Four open tube ends on a simulator need closing: two on its swing arm and two on the cabin's roof frame. All are 50 × 50 × 3 mm steel tube, sawn square, with 6 mm outside corner radii. The closure carries no load. It has to keep dust and fingers out, stay on for good through constant small movements, and take the same paint as the tube around it. The ends aren't clear all round: a leg of the arm is welded to its tube's side 12 mm short of each end, and on the roof frame a rod's lug 3 mm short. People walk past, so the closure mustn't stick out beyond the tube's sides. We use 24 a year.

Constant movement would work a push-in plug loose, so the cap is a steel plate welded on and painted with its tube. I make it 48 mm square. That leaves a 1 mm ledge all round on the tube's end, where the weld can take hold. The bead is wider than the ledge, so it's ground flush with the sides before painting, and the cap's sharp outer edge is broken too. Both must be done before the arm's legs and the rods' lugs are welded on: with a lug only 3 mm away, the disc would cut into the weld that holds it, and the cabin hangs on those rods. The corners have a 5 mm radius, to keep the same ledge round the tube's 6 mm corners.

At 3 mm the plate equals the tube's wall, so both edges melt evenly. S235 matches the tube. Laser cutting gives the rounded square in one step, and one size serves all four ends.

CAD program (CadQuery, mm):

```python
"""Tube cap."""

import cadquery as cq

# T50 tube: outside width and height
T50_W = 50
T50_H = 50
CAP_T = 3

result = (
    cq.Workplane("XY")
    .box(T50_W - 2, T50_H - 2, CAP_T)
    .edges("|Z")
    .fillet(5)
)
```
